The front of a welding carriage needs a plate that closes its frame and carries two units. Datum: the carriage's middle, at the top of its bottom shelf.

- Two upright ribs, 12 mm thick, end at the front, centred at x = −60 and x = 165 mm. The carriage's top plate begins 470 mm up.
- A wire feeder of 7.4 kg, 150 mm deep, hangs on two M8 screws at x = 35 and 140, 195 mm up. Its foot is 8 mm thick, and its body stands above the screws, with its middle 165 mm over them.
- An emergency stop box sits at x = 30, 70 mm up, on two M5 screws 130 mm apart. A 5 mm cable enters through its back.

The carriage brakes at 6 m/s² amid spatter. Nobody can reach behind the plate with a spanner. Twelve a year.

With no access from behind, every screw needs its thread in the plate. That sets the thickness: 12 mm gives an M8 screw one and a half diameters of thread, and it matches the ribs. The load itself is small, as the feeder's weight pulls with 73 N × 0.075 m = 5.5 N·m. Braking pushes it sideways with 7.4 kg × 6 m/s² = 44 N, and 44 N × 0.165 m = 7.3 N·m puts only 70 N on each of the two screws, which stand 105 mm apart.

The plate is S355, 265 mm wide and 470 mm high, so it fills the height between shelf and top plate. It runs from x = −80 to 185, which is 14 mm past each rib's outer face. That ledge takes a fillet weld down the full height. Welded to both ribs and the shelf, it turns two loose rib edges into a closed box.

It is laser-cut, then drilled and tapped in a jig: two M8, two M5, and a plain 20 mm hole behind the stop box for its cable. The edges are broken 0.3 mm before painting.

The part in build123d (millimetres):

```python
"""Nose plate. x = 0 is the carriage's middle, y = 0 is the plate's mid-height, 235 mm above the shelf's top, and z = 0 is its back, on the ribs.
The heights among the sizes count from the floor; the shelf's top is at 2420."""

import math
from types import SimpleNamespace as Sizes
from build123d import *

GROUND = 0.5  # only walls higher than twice this count as the plate's outline; nothing is ground off this plate
EDGE_BREAK = 0.3  # the edges are broken by hand before painting; it is drawn on the outline only


def row(pitch, count):
    return [pitch * (k - (count - 1) / 2) for k in range(count)]


def grid(xs, ys):
    return [(x, y) for x in xs for y in ys]


CARRIAGE_Z = (2420, 2890)
CARRIAGE_MID = sum(CARRIAGE_Z) / 2
RIB_T = 12
NOSE_X = (-80, 185)
RED_FEEDER = Sizes(w=245, d=150, h=285, x=120, z=2780, bolts=[(-85, -165), (20, -165)])
STOP_BOX, STOP_BOX_BOLTS = (30, 2490), grid(row(130, 2), [0])


def oblong(width, height, at=(0, 0), on=Plane.XY, radius=0):
    with BuildSketch(on) as sketch:
        with Locations(at):
            RectangleRounded(width, height, radius) if radius else Rectangle(width, height)
    return sketch.sketch


def between(xs, ys, on=Plane.XY, radius=0):
    return oblong(xs[1] - xs[0], ys[1] - ys[0], (sum(xs) / 2, sum(ys) / 2), on, radius)


def discs(d, points=((0, 0),), on=Plane.XY):
    with BuildSketch(on) as sketch:
        with Locations(*points):
            Circle(d / 2)
    return sketch.sketch


def raise_by(sketch, on, height, mode=Mode.ADD, taper=0):
    extrude(sketch, amount=abs(height), dir=on.z_dir * math.copysign(1, height), mode=mode, taper=taper)


def pad(sketch, height, on=Plane.XY, taper=0):
    raise_by(sketch, on, height, taper=taper)


def pocket(sketch, depth, on=Plane.XY):
    raise_by(sketch, on, -depth, Mode.SUBTRACT)


def pierce(sketch, reach=60):
    extrude(sketch, amount=reach, both=True, mode=Mode.SUBTRACT)


def holes(d, points=((0, 0),), on=Plane.XY, depth=None):
    """Holes into a face, or through the plate that lies on it."""
    pocket(discs(d, points, on), depth, on) if depth else pierce(discs(d, points, on))


def break_rim(part, roots=()):
    """Breaks both edges of a plate's outline, but not the roots of its steps."""
    cut = [e for wall in part.faces() if wall.bounding_box().size.Z > 2 * GROUND for e in wall.edges()]
    chamfer([e for face in part.faces().filter_by(Plane.XY) for e in face.outer_wire().edges() if e in cut and e not in roots], EDGE_BREAK)


def moved(points, by):
    return [(x + by[0], y + by[1]) for x, y in points]


with BuildPart() as part:
    pad(between(NOSE_X, [z - CARRIAGE_MID for z in CARRIAGE_Z]), RIB_T)
    holes(8, moved(RED_FEEDER.bolts, (RED_FEEDER.x, RED_FEEDER.z - CARRIAGE_MID)))
    holes(5, moved(STOP_BOX_BOLTS, (STOP_BOX[0], STOP_BOX[1] - CARRIAGE_MID)))
    holes(20, [(STOP_BOX[0], STOP_BOX[1] - CARRIAGE_MID)])
    break_rim(part)

result = part.part
```
